This ring nut holds a pressure bowl up against the housing above it, and is undone by bare hand whenever the bowl is cleaned. Taking the housing's lower end face as datum, the housing has an M78 × 1.5 male thread that runs up to a shoulder 10 mm above; the bowl's flange, 75 mm across and 3 mm thick, lies directly below the datum, and under it the bowl is 69.5 mm across, so that the ring can be slipped on from below. The bowl's O-ring leaves its bore in the housing once the bowl has dropped about 3 mm. At the 30 bar proof test the bowl, sealed at 70.4 mm, pushes down with 11.7 kN; the ring works in oily shop air at 5 to 50 °C, and with two in each air service unit the yearly need is 6,000.

At 6,000 a year a pressure die casting in aluminium A380 suits this small ring. The thread, lip and top edge are turned, and four slots are milled in the lip.

The lip has a 70.5 mm bore, 0.5 mm clear of the bowl on each side. The flange bears on it between 71.7 and 75 mm, less the four slots, on about 355 mm², so proof gives 11.7 kN/355 = 33 MPa. The lip is 4 mm thick, and its shear at the 76.5 mm bore above is 11.7 kN/961 mm² = 12 MPa.

Fully home, the ring's top is still 0.5 mm short of the housing's shoulder. It therefore tightens on the bowl's flange and not on the shoulder.

With a plain lip, the ring would not be safe to undo on a bowl that still holds air. With 1 bar left the bowl pushes with 390 N, but at a friction of 0.12 thread and lip resist with only about 390 N × 0.12 × 2 × 38 mm = 3.6 N·m, which a hand overcomes; the air could then escape only past the thread and the pressed flange, and the bowl might be shot off at the last turn. So four slots 4 mm wide and 1 mm deep are milled across the turned upper face of the lip, from the 76.5 mm bore to the 70.5 mm one. The air blows off through them after about two turns, when the O-ring has left its bore, while some 5 mm of thread still holds. Outside the flange's edge each slot's round end leaves about 1.5 mm² open, 6 mm² in all. Cast slots would end at the raw bore of 75.1 mm, where the 75 mm flange all but shuts them.

Twenty-four ribs of about 0.8 mm stop a greasy hand from slipping. They follow the die's pull. The top 3 mm is turned clear of ribs and rounded to 2.5 mm.

CAD program (build123d, mm):

```python
"""Bowl ring, thread up; z = 0 is its top, 9.5 mm above the housing's lower end face when fully home."""

from math import floor, radians, tan
from build123d import *

class Thread:
    """A screwed joint, measured from its shoulder; its O-ring lies in the relief of the male thread."""
    def __init__(self, d, pitch, length, ring=None):
        self.d, self.pitch, self.length, self.ring = d, pitch, length, ring
    core = property(lambda s: floor(10 * (s.d - s.pitch) + 0.01) / 10)
    relief = property(lambda s: s.ring.width if s.ring else round(1.6 * s.pitch, 1))
    root = property(lambda s: s.ring.bore if s.ring else round(s.d - 1.5 * s.pitch, 1))
    tapped = property(lambda s: s.length + s.pitch / 2)
    depth = property(lambda s: s.length + 2 * s.pitch)


DRAFT = 0.75
RING_THREAD = Thread(78, 1.5, 10)
RIBS, RIB_W, RIB_H = 24, 2.4, 0.8
RING_D, RING_H, RING_LIP, RING_BORE, RING_EDGE = 85, 16.5, 4, 70.5, 2.5
RING_SLOTS, RING_SLOT_W, RING_SLOT_H = 4, 4, 1


def lean(height, angle=DRAFT):
    return abs(height) * tan(radians(angle))


def turned(*points):
    """A solid about z from its half section (r, z); a third number rounds that corner."""
    with BuildPart() as solid:
        with BuildSketch(Plane.XZ) as half:
            with BuildLine():
                Polyline(*[p[:2] for p in points], close=True)
            make_face()
            for r, z, radius in (p for p in points if len(p) == 3):
                fillet(half.vertices().sort_by_distance((r, z, 0))[0], radius)
        revolve(axis=Axis.Z)
    return solid.part


def cored(outline):
    """The solid between an outline and the axis."""
    return turned((0, outline[0][1]), *outline, (0, outline[-1][1]))


def mouth(thread):
    """The outline of the chamfer, and of the O-ring's seat, in front of a female thread."""
    if not thread.ring:
        return [(thread.d / 2 + 0.3, 0), (thread.d / 2, -0.3)]
    r = thread.ring.gland / 2
    return [(r + lean(thread.ring.lead, 30), 0), (r, -thread.ring.lead), (r, -thread.ring.width), (thread.d / 2, -thread.ring.width)]


def socket(thread, depth=None):
    """The room of a female thread below z = 0: tapped through to depth, or blind with a run-out."""
    if depth:
        return cored([*mouth(thread), (thread.d / 2, -depth)])
    return cored([*mouth(thread), (thread.d / 2, -thread.tapped), (thread.core / 2, -thread.tapped), (thread.core / 2, -thread.depth)])


def grip_ribs(d, top, bottom):
    """Ribs round a band of diameter d at its top, which narrow downward with its draft."""
    with BuildPart() as ribs:
        with BuildSketch(Plane((0, 0, top), (1, 0, 0), (0, 0, -1))):
            with PolarLocations(d / 2 - 1, RIBS):
                RectangleRounded(2 * (1 + RIB_H), RIB_W + 0.4, 0.9)
        extrude(amount=top - bottom, taper=1)
    return ribs.part


RING_FLOOR = RING_LIP - RING_H
RING_FEMALE = Thread(RING_THREAD.d, RING_THREAD.pitch, -RING_FLOOR - 2 * RING_THREAD.pitch)


def ring_casting():
    with BuildPart() as ring:
        add(cored([(RING_D / 2 + 0.05, 0), (RING_D / 2 + 0.05 - lean(RING_H, 1), -RING_H, 1.5)]))
        add(grip_ribs(RING_D, 0, -RING_H + 1.5))
        add(cored([(RING_THREAD.core / 2 - 0.3, 0), (RING_THREAD.core / 2 - 0.7, RING_FLOOR + 0.4), (RING_BORE / 2 - 0.3, RING_FLOOR + 0.4),
                   (RING_BORE / 2 - 0.5, -RING_H)]), mode=Mode.SUBTRACT)
    return ring.part


RING_TOP = [(RING_D / 2, 0, RING_EDGE), (RING_D / 2, -RING_EDGE - 0.5), (RING_D / 2 + 2, -RING_EDGE - 0.5)]  # turned, with the ribs' ends
RING_MOUTH = [(RING_BORE / 2 + 0.6, RING_FLOOR), (RING_BORE / 2, RING_FLOOR - 0.6), (RING_BORE / 2, -RING_H)]

with BuildPart() as ring:
    add(ring_casting())
    add(cored([*RING_TOP, (RING_D / 2 + 2, -RING_H)]), mode=Mode.INTERSECT)
    add([socket(RING_FEMALE), cored(RING_MOUTH)], mode=Mode.SUBTRACT)
    with BuildSketch(Plane.XY.offset(RING_FLOOR)):  # milled in the lip to beyond the flange's edge; the bowl blows off here while the thread still holds
        with PolarLocations(RING_THREAD.core / 2 - 0.05, RING_SLOTS):
            SlotOverall(3 * RING_SLOT_W, RING_SLOT_W, align=(Align.MAX, Align.CENTER))
    extrude(amount=-RING_SLOT_H, mode=Mode.SUBTRACT)

result = ring.part
```
